A diver's-style floodlight on an underwater vehicle is aimed by hand and must stay where it is put. Design the fixed half of its pivot. Datum: the flat lid it stands on, and the pivot's vertical line; sizes in mm.

- Pivot: an M5 x 30 screw with a lock nut, crosswise, at height 25.
- The lamp's bracket is 12 thick at the pivot, and its end sweeps a radius of 9.2 below it.
- The lid takes two M4 screws from below, 13 fore and aft of the pivot, reaching 6 above it.
- Swing: from 47° up to 64° down.
- The lamp weighs about 0.3 kg, 55 from the pivot, and sees 2 g.
- Sea water, 2,000 a year.

Friction has to hold 0.3 × 19.6 × 0.055 = 0.32 N m. With 1 kN in the pivot screw, two faces at a friction of 0.15 and a mean radius of 5 mm hold 1.5 N m. A plain clamped fork is therefore enough, without teeth or a lever.

Seen from the side the fork is one constant outline, a 36 mm foot that rises into a round-headed post 16 mm wide. I saw it as a 20 mm slice of extruded 6063 and mill a 12 mm slot, which leaves two ears 4 mm thick that the screw can pull in. The slot's floor lies 13 mm below the pivot, so the bracket's end passes with 3.8 mm to spare.

The foot is 7 mm high over the M4 threads, which are tapped right through and take the screws' 6 mm. Radii of 4 mm lead from foot to post. The pivot hole is 5.2 mm.

The part in OpenSCAD (millimetres):

```openscad
// Tilt fork: x runs fore and aft from the pivot's vertical line, y up from the lid, z along the pivot screw from the fork's middle.

$fn = 96;

DRUM_FLOOR = 109;
PILLAR_L = 50;
DRUM_LID_T = 6;
TILT_AT = [-86, 190];
LEGS_W = 12;
EAR_T = 4;

FORK_SCREWS = [-13, 13];
FORK_BASE = 5;
FORK_L = 36;
DRUM_TOP = DRUM_FLOOR + PILLAR_L + DRUM_LID_T;
FORK_H = TILT_AT[1] - DRUM_TOP;
FORK_W = LEGS_W + 2 * EAR_T;
FORK_R = 8;
FORK_SLOT = FORK_H - 13;
FILLET_R = 4;
SCREW_D = 4;    // M4, tapped through the base
PIVOT_D = 5.2;
eps = 0.3;

module fork_outline() {
    // Rounds only the inner corners, where the upright meets the base.
    offset(r = -FILLET_R) offset(delta = FILLET_R) {
        translate([-FORK_L / 2, 0])
            square([FORK_L, FORK_BASE + 2]);
        translate([-FORK_R, 0])
            square([2 * FORK_R, FORK_H]);
        translate([0, FORK_H])
            circle(r = FORK_R);
    }
}

module fork_holes() {
    for (x = FORK_SCREWS)
        translate([x, -eps, 0])
            rotate([-90, 0, 0])
                cylinder(d = SCREW_D, h = FORK_BASE + 3.5 + eps);
    translate([0, FORK_H, 0])
        cylinder(d = PIVOT_D, h = FORK_W + 2 * eps, center = true);
}

module fork() {
    difference() {
        linear_extrude(height = FORK_W, center = true)
            fork_outline();
        translate([-FORK_L / 2, FORK_SLOT, -LEGS_W / 2])
            cube([FORK_L, FORK_H, LEGS_W]);
        fork_holes();
    }
}

fork();
```
